An LC fibre plug needs a front shell that enters the port, latches there and guides a sprung ferrule carrier. Millimetres from the nose face (x) and fibre axis (z):
- Shell 4.47 square, corners R0.4, 12.1 long.
- Latch: root 3.3 wide, 5.65 above the shell's underside; ears 4.3 wide, tops at z 5.05, catch faces at x 8.6; a 0.7 drop frees them.
- A trigger presses the latch from above, its underside at z 7.3 (x 11.5) to 6.85 (x 13.4).
- Nose opening 3.1, 3.4 deep.
- Carrier: hexagon 2.8 across flats; 60° front cone, 1.9 across at x 3.15; slides back 1.6.
- Rear body: 3.4 square spigot from x 7, corners R0.4, widening rearward at 0.6° a side; key 1.2 wide underneath; two side lugs 4.25 across, 1.8 high and 1.1 long, backs at x 9.5.
- Pull 49.5 N; 500 matings; -20 to 70 °C; V-0; melt under 300 °C.
- 1,000,000 a year.

Between the port's frame and the spigot only about 0.5 mm of wall is left. V-0 polyamide fills that with a melt under 300 °C, so the shell is moulded in it.

The latch must bend, yet carry 49.5 N in compression. Its neck is 0.82 mm thick and rises at 15°, which aims it near the middle of the catch faces. A heel lands on the shell after 16°, when the ears have dropped 1.06 mm; strain is then about 3%.

The lugs stand 0.37 mm proud of the bore. A slit above and a keyway below, both round-ended, let the sides spread that far, and windows catch the lugs. The keyway also takes the key.

Inside, a cone seat stops the carrier, and a hexagon pocket 2.95 mm across flats keeps it from turning.

The mould parts along the latch, so its halves form latch and windows, and pins core both ends. The gate sits in a flat sunk 0.15 mm.

CAD program (CadQuery, mm):

```python
"""Housing."""

from math import radians, tan
import cadquery as cq

DRAFT = tan(radians(0.6))
FRAME, FRAME_R, FRAME_L = 4.47, 0.4, 12.1
NOSE_BORE, NOSE_DEPTH = 3.1, 3.4
CATCH_X, EAR_TOP, OVER_ROOT = 8.6, 5.05, 5.65
ROOT_W, LEVER_W, EAR_W = 3.3, 2.3, 4.3
FERRULE_OUT = 4.95
TIP_X = CATCH_X - 10.4
TRAVEL = 1.6
NOSE_EDGE = 0.25
ROOT_R = 0.25
ROOT_X, NOTCH_Z, NOTCH_R, KNEE_R, RAMP_X, RAMP_R = 1.2, 2.6, 0.2, 2, 6.5, 0.5
LATCH_RISE, LATCH_T, CREST = tan(radians(15)), 0.85, (7.1, 4.7)
LEVER_END, LATCH_TIP_Z, LATCH_TIP_R, LATCH_TIP_H = 13.1, 6.7, 0.35, 0.8
NOTCH_X, KNEE_X, HEEL = 3, 2.9, (11.3, 4)
EAR_LEAD, EAR_LAND, EAR_H, EAR_NOSE = tan(radians(35)), 0.5, 0.9, 0.2
WINDOW_X, WINDOW_L, WINDOW_H, WINDOW_R, SLIT_X, SLIT_W = 8.9, 1.2, 1.9, 0.2, 4.6, 0.8
MARK_X, MARK_D, MARK_DEPTH = 5, 1.1, 0.1
THROAT_D, POCKET_AF, BORE, BORE_R, MOUTH_EDGE, KEYWAY_W = 2.3, 2.95, 3.45, 0.4, 0.15, 1.3
GATE_X, GATE_FLAT, GATE_DEPTH = 3.5, 1.6, 0.15
HOLDER_X = TIP_X + FERRULE_OUT
HOLDER_FACE_D = 1.9
SEAT_SLOPE = tan(radians(30))
FLANGE_L = 2.25
SPRING_X = HOLDER_X + FLANGE_L
SPIGOT_X = SPRING_X + TRAVEL


def turned(x, *outline):
    """A solid of revolution on the fibre's axis, its front end at x, from (diameter, distance behind x) corners."""
    points = [(x + z, -d / 2) for d, z in outline]
    return cq.Workplane("XZ").polyline(points).close().revolve(360, (0, 0, 0), (1, 0, 0))


def seat_d(z):
    """Diameter of the seating cone, z behind the holder's face."""
    return HOLDER_FACE_D + 2 * SEAT_SLOPE * z


def on_latch(x, up=0):
    """A point of the latch's rising underside, or above it."""
    return x, NOTCH_Z + (x - NOTCH_X) * LATCH_RISE + up


def rounded(width, height, r):
    """A rectangle with round corners."""
    return cq.Sketch().rect(width, height).vertices().fillet(r).reset()


def drafted_square(side, start, end):
    """A square with round corners from x = start to x = end, which has that side at the spigot's tip and widens rearward."""
    sections = []
    for x in (start, end):
        width = side + 2 * DRAFT * (x - SPIGOT_X)
        sections.append(rounded(width, width, BORE_R).moved(cq.Location(cq.Vector(0, 0, x))))
    return cq.Workplane("YZ").placeSketch(*sections).loft(ruled=True)


def housing_bore():
    """The room in the housing: nose bore, throat, cone seat, hexagon pocket, and the slit square bore that takes the spigot."""
    step = SPIGOT_X - 0.2
    flat = POCKET_AF / 2
    corner = flat * tan(radians(30))
    room = (
        cq.Workplane("YZ", origin=(NOSE_DEPTH, 0, 0))
        .polyline([(flat, -corner), (flat, corner), (0, 2 * corner), (-flat, corner), (-flat, -corner), (0, -2 * corner)])
        .close()
        .extrude(step - NOSE_DEPTH)
        .intersect(turned(HOLDER_X, (0, 0), (seat_d(0), 0), (seat_d(step), step), (0, step)))
        .union(turned(0, (0, 0), (NOSE_BORE + DRAFT * NOSE_DEPTH, 0), (NOSE_BORE - DRAFT * NOSE_DEPTH, NOSE_DEPTH),
                      (THROAT_D, NOSE_DEPTH), (THROAT_D, step), (0, step)))
        .union(drafted_square(BORE, step, FRAME_L))
    )
    # leads the lugs in
    mouth = BORE + 2 * (DRAFT * (FRAME_L - SPIGOT_X) + MOUTH_EDGE)
    room = room.union(
        cq.Workplane("ZY", origin=(FRAME_L, 0, 0))
        .placeSketch(rounded(mouth, mouth, BORE_R + MOUTH_EDGE))
        .extrude(1, taper=20)
    )
    for width, way in ((SLIT_W, 1), (KEYWAY_W, -1)):  # slit and keyway leave two long sides, which spread over the lugs
        flare = width / 2 + DRAFT * (FRAME_L - SLIT_X)
        room = room.union(
            cq.Workplane("XY")
            .moveTo(SLIT_X, -width / 2)
            .lineTo(FRAME_L, -flare)
            .lineTo(FRAME_L, flare)
            .lineTo(SLIT_X, width / 2)
            .threePointArc((SLIT_X - width / 2, 0), (SLIT_X, -width / 2))
            .close()
            .extrude(way * FRAME / 2)
        )
    return room


top, root_top = FRAME / 2, OVER_ROOT - FRAME / 2
tip, land = LEVER_END - LATCH_TIP_R, (CATCH_X - EAR_LAND, EAR_TOP)
ear_front = land[0] - EAR_H / EAR_LEAD

housing = (
    cq.Workplane("YZ")
    .placeSketch(rounded(FRAME, FRAME, FRAME_R))
    .extrude(FRAME_L)
    .faces("<X")
    .edges()
    .chamfer(NOSE_EDGE)
)

# root block, flexing neck and ramp
root = cq.Sketch().polygon([
    (ROOT_X, 0), (RAMP_X, 0), (RAMP_X, top), (NOTCH_X, top), on_latch(NOTCH_X), on_latch(CATCH_X), (CATCH_X, EAR_TOP),
    land, CREST, on_latch(RAMP_X, LATCH_T), (KNEE_X, root_top), (ROOT_X, root_top), (ROOT_X, 0),
])
for corner, r in (((ROOT_X, root_top), ROOT_R), ((NOTCH_X, top), NOTCH_R), (on_latch(NOTCH_X), NOTCH_R),
                  ((KNEE_X, root_top), KNEE_R), (on_latch(RAMP_X, LATCH_T), RAMP_R)):
    root = root.vertices(cq.selectors.NearestToPointSelector((*corner, 0))).fillet(r).reset()
housing = housing.union(cq.Workplane("XZ").placeSketch(root).extrude(ROOT_W / 2, both=True))

# lever, with a round tip for the trigger
lever = (
    cq.Workplane("XZ")
    .polyline([on_latch(CATCH_X), HEEL, (LEVER_END, LATCH_TIP_Z - LATCH_TIP_H), (LEVER_END, LATCH_TIP_Z),
               (tip, LATCH_TIP_Z + 0.1), land])
    .close()
    .extrude(LEVER_W / 2, both=True)
    .moveTo(tip, LATCH_TIP_Z)
    .circle(LATCH_TIP_R)
    .extrude(LEVER_W / 2, both=True)
)

# ears: a lead-in in front, an upright catch behind
ears = (
    cq.Workplane("XZ")
    .polyline([(ear_front, EAR_TOP - EAR_H - EAR_NOSE), on_latch(CATCH_X), (CATCH_X, EAR_TOP), land,
               (ear_front, EAR_TOP - EAR_H)])
    .close()
    .extrude(EAR_W / 2, both=True)
)
housing = housing.union(lever).union(ears).cut(housing_bore())

# windows for the lugs, and a sunk flat that keeps the gate's stub out of the port's way
windows = (
    cq.Workplane("XZ", origin=(WINDOW_X, 0, 0))
    .placeSketch(rounded(WINDOW_L, WINDOW_H, WINDOW_R))
    .extrude(top, both=True)
)
gate = cq.Workplane("XZ", origin=(GATE_X, 0, -top)).rect(GATE_FLAT, 2 * GATE_DEPTH).extrude(top, both=True)

# sunk pad for the ejector
mark = cq.Workplane("XZ", origin=(MARK_X, -top, 0)).circle(MARK_D / 2).extrude(-MARK_DEPTH)

result = housing.cut(windows).cut(gate).cut(mark)
```
